- Fixed part of a 60 mm outrunner motor: it carries the stator and the shaft's bearings, and bolts to a plate.
- Datum: the plate's face at z = 0, on the motor's axis.
- Plate: 3 mm thick, with a 14 mm centre opening and four 4.5 mm holes on a 30 mm circle for M4 x 10 screws from behind.
- Two 696 bearings (6 x 15 x 5 mm) at z = 0 to 5 and 29 to 34. A spacer with a 12.6 mm collar lies between them.
- Stator: bore 20.04 mm, z = 12 to 27, bonded on; its windings reach down to about z = 9.7.
- The turning ring, 60 mm outside, begins at z = 10; the bell's hub begins at z = 34.5.
- Three 3 mm phase wires leave side by side at one edge, midway between two of the plate's four screw holes.
- Peak torque 1.2 N m, thrust about 36 N; cooling air must pass through.
- 160 a year.

Nearly every surface is round about one axis, so the base is turned from 6061-T6 bar, and vents and threads are milled afterwards. A 20 mm tower fits the stator's bore, and a 23 mm shoulder sets its height at z = 12. The bearing seats are 14.99 mm for a light press and leave a 2.5 mm wall. Between them the bore is 13 mm, so the spacer's collar passes and each bearing has a shoulder.

The foot spreads to 59 mm, and its rim ends at z = 9, 1 mm below the turning ring. A dish lowers the floor to 6.5 mm, which makes room under the windings and still gives the M4 threads their full 6.5 mm. Peak torque loads each screw with only 1.2 N m / 15 mm / 4 = 20 N. Seven windows let air in between spokes about 6.5 mm wide. At the eighth place an 11 mm notch opens the rim for the three wires.

The model, in FreeCAD:

```python
"""Motor base."""

import math
import FreeCAD as App
import Part
from FreeCAD import Vector

MOTOR_SCREW_R = 15
STATOR_Z = 12
TOWER_H = 34
BASE_RIM = 9
BASE_FLOOR = 6.5
BASE_VENTS = 8
MOTOR_BASE = [(7.8, 0), (20, 0), (29.5, 6), (29.5, BASE_RIM), (11.5, BASE_RIM), (11.5, STATOR_Z), (10, STATOR_Z), (10, TOWER_H - 0.5), (9.5, TOWER_H),
              (7.8, TOWER_H), (7.495, TOWER_H - 0.3), (7.495, TOWER_H - 5), (6.5, TOWER_H - 5), (6.5, 5), (7.495, 5), (7.495, 0.3)]


def turn(point, angle):
    c, s = math.cos(math.radians(angle)), math.sin(math.radians(angle))
    return (point[0] * c - point[1] * s, point[0] * s + point[1] * c)


def section(profile):
    """Half section of a turned piece, from (radius, z) points."""
    points = [Vector(r, 0, z) for r, z in profile]
    return Part.Face(Part.makePolygon(points + points[:1]))


def rounded(points, radius, height):
    corners = [Vector(x, y, 0) for x, y in points]
    prism = Part.Face(Part.makePolygon(corners + corners[:1])).extrude(Vector(0, 0, height))
    upright = [e for e in prism.Edges if e.BoundBox.ZLength > height / 2]
    return prism.makeFillet(radius, upright)


def ring_of(radius, count, start=0):
    return [turn((radius, 0), start + 360 * k / count) for k in range(count)]


MOTOR_SCREWS = ring_of(MOTOR_SCREW_R, 4, 45)


def base_vents():
    """Seven windows, and a notch through the rim for the leads."""
    window = rounded([(19.5, -4.5), (26.5, -7.5), (26.5, 7.5), (19.5, 4.5)], 2, BASE_RIM)
    windows = [window.rotated(Vector(0, 0, 0), Vector(0, 0, 1), 360 * k / BASE_VENTS) for k in range(BASE_VENTS)]
    notch = Part.makeBox(10, 11, BASE_RIM, Vector(24, -5.5, 0))
    return notch.multiFuse(windows)


def base_dish():
    height = BASE_RIM - BASE_FLOOR
    floor = Vector(0, 0, BASE_FLOOR)
    return Part.makeCylinder(27.8, height, floor).cut(Part.makeCylinder(12, height, floor))


base = section(MOTOR_BASE).revolve(Vector(0, 0, 0), Vector(0, 0, 1), 360)
base = base.cut(base_dish())
base = base.cut(base_vents())
for x, y in MOTOR_SCREWS:
    base = base.cut(Part.makeCylinder(2, BASE_RIM + 2, Vector(x, y, -1)))  # M4

result = base.removeSplitter()
Part.show(result)
```
